Seal between a power receptacle and the connector box of a servo motor, against coolant jets (IP65) at about 100 °C. All sizes are from the receptacle's axis.

- Receptacle: flat flange, 50 mm square; behind it a round body of 30 mm diameter passes through.
- Box: flat face of the same size. Its opening is 34 mm wide and reaches 17 mm above and 22 mm below the axis.
- Four M3 screws on a 39.7 mm square pull the flange on.
- Neither face has a groove.

Each motor needs one, and 2,000 motors are built a year.

With two flat faces and an opening that is not round, a flat gasket is simpler than an O-ring. Below the opening only 25 - 22 = 3 mm of face is left, too little for a groove with walls.

It is die-cut from 1 mm FKM sheet, which withstands coolant and 100 °C. The outline follows the flange, 50 mm square with 4 mm corner radii, so the narrow strip below the opening is used in full. The 32 mm bore clears the receptacle's body by 1 mm all round.

The four 3.4 mm screw holes also hold the gasket in place while the flange goes on. Tightening the screws squeezes it to about 0.8 mm, a fifth of its thickness. No hard stop limits this, so the screws need a set torque.

The part in CadQuery (millimetres):

```python
"""Receptacle gasket."""

import cadquery as cq

CLEARANCE = {2.5: 2.9, 3: 3.4, 4: 4.5, 5: 5.5, 6: 6.6}
SOCKET_SQUARE = 50
SOCKET_PITCH = 39.7
NECK_BORE = 32
GASKET_T = 1
SOCKET_SPOTS = [(a * SOCKET_PITCH / 2, b * SOCKET_PITCH / 2) for a in (1, -1) for b in (1, -1)]

gasket = (
    cq.Workplane("XY")
    .rect(SOCKET_SQUARE, SOCKET_SQUARE)
    .extrude(GASKET_T)
    .edges("|Z")
    .fillet(4)
    .cut(cq.Workplane("XY").circle(NECK_BORE / 2).extrude(GASKET_T))
    .cut(cq.Workplane("XY").pushPoints(SOCKET_SPOTS).circle(CLEARANCE[3] / 2).extrude(GASKET_T))
)

result = gasket
```
